Three levelling valves sense the height of a floating table top, and each needs a bracket on a vertical steel tube wall of the frame. That makes 900 brackets a year.

The valve's axis is vertical, 31 mm from the wall. Its 41 mm body, with one flat 17 mm from the axis, hangs below the bracket, and a 30 mm neck rises 17 mm from the body's shoulder. Above the bracket the neck takes a 2 mm lever clip and a 5 mm clamping nut.

The rear valve has its hoses on already and must go in sideways, toward the wall. On the front corners the user's knees are near: stay within 33 mm of the valve's axis on that side.

A lever presses the valve down with about 15 N. The valve switches within 0.8 mm, so the bracket must not give noticeably. Indoors, wiped with diluted alcohol.

A fork open away from the wall lets the valve slide in sideways with its hoses attached. The bracket is a flat piece laser cut from S235 plate, which needs no tool at 900 a year and welds to the steel wall along its back edge.

The slot is 31 mm wide, 0.5 mm clear of the neck on each side, and its round end is centred on the valve's axis. The 10 mm prongs give the 41 mm shoulder nearly 5 mm to bear on at each side, or 1.5 mm where its flat faces a prong. They end 25 mm past the axis, inside the limit for the knees, with 4 mm radii at the tips.

The neck sets the thickness: 17 − 2 − 5 = 10 mm is the most that keeps the whole nut on the neck.

At the wall, 15 N on a 31 mm lever gives 15 · 31/(51 · 10²/6) = 0.5 MPa, so bending won't disturb the valve's 0.8 mm.

The model, in CadQuery:

```python
"""Valve bracket. A fork, open toward +x; origin on the valve's axis."""

import cadquery as cq

VALVE_OUT = 31
BRACKET_W, BRACKET_L, BRACKET_T, FORK_W, PRONG_R = 51, 56, 10, 31, 4

fork = (
    cq.Workplane("XY")
    .moveTo(BRACKET_L / 2, 0)
    .slot2D(BRACKET_L + FORK_W, FORK_W)
    .extrude(BRACKET_T)
)

bracket = (
    cq.Workplane("XY")
    .moveTo(BRACKET_L / 2 - VALVE_OUT, 0)
    .rect(BRACKET_L, BRACKET_W)
    .extrude(BRACKET_T)
    .cut(fork)
    .edges("|Z")
    .edges(">X")
    .fillet(PRONG_R)
)

result = bracket
```
